- Carries the front of a soft-serve freezing cylinder and takes the pull of its removable head.
- Datum: cylinder axis, at the mouth. The cylinder is a stainless tube, 108 mm outside.
- Head: 130 mm square, in front of the mouth, held by four M8 studs at ±52, ±52 mm. It comes off daily, and the cylinder must stay put.
- Support: a 2 mm sheet wall whose front face is level with the mouth. Four insulating spacers, 16 mm across, stand behind it at ±75 mm sideways and ±30 mm up, ending 12 mm behind the mouth. M5 screws come through from the front.
- A cooling coil starts 24 mm behind the mouth.
- Pressure inside: 0.5 bar, sealed at 107 mm diameter.
- Cold, wet, surrounded by poured foam.
- 300 a year.

The head pulls with 0.05 N/mm² × π/4 × 107² = 450 N, about 112 N a stud. That is little, so thread length and the welded joint set the thickness rather than strength.

I use an 8 mm plate of 304, the same steel family as the tube, so that it welds and doesn't rust under the foam. An M8 stud gets a full diameter of thread. The plate lies 12 to 20 mm behind the mouth, which leaves 4 mm to the coil.

It measures 170 × 130 mm. The extra width carries the support screws outside the 130 mm head, so that the head comes off without loosening the cylinder. The M5 holes are tapped too, because nobody can hold a nut inside the foam.

The centre hole is 108.4 mm, 0.2 mm a side over the tube, for location before welding. The outline and holes are laser-cut, then the eight threads are tapped.

The model, in FreeCAD:

```python
"""Cylinder flange.

The origin is on the cylinder's axis in the plate's front face, 12 mm behind the mouth; y runs back from there, and z up.
"""

import FreeCAD as App
import Part
from FreeCAD import Vector

BACK = Vector(0, 1, 0)


def grid(us, vs):
    """Every pair of the two lists."""
    return [(u, v) for u in us for v in vs]


def square(width, height=None, u=0, v=0):
    """Four points on a rectangle about (u, v)."""
    return grid((u - width / 2, u + width / 2), (v - (height or width) / 2, v + (height or width) / 2))


CYLINDER_D = 108
FLANGE_W, FLANGE_T, FLANGE_SCREWS = 170, 8, square(150, 60)
HEAD = 130
HEAD_STUDS = square(104)


def on_y(y, points):
    return [Vector(x, y, z) for x, z in points]


def holes(shape, points, way, d, depth):
    """A hole from each point along way."""
    return shape.cut([Part.makeCylinder(d / 2, depth, p, way) for p in points])


part = Part.makeBox(FLANGE_W, FLANGE_T, HEAD, Vector(-FLANGE_W / 2, 0, -HEAD / 2))
corners = [e for e in part.Edges if abs(e.BoundBox.YLength - FLANGE_T) < 0.01]
part = part.makeFillet(8, corners)
for points, d in (([(0, 0)], CYLINDER_D + 0.4), (HEAD_STUDS, 8), (FLANGE_SCREWS, 5)):
    part = holes(part, on_y(0, points), BACK, d, FLANGE_T)

result = part
Part.show(result)
```
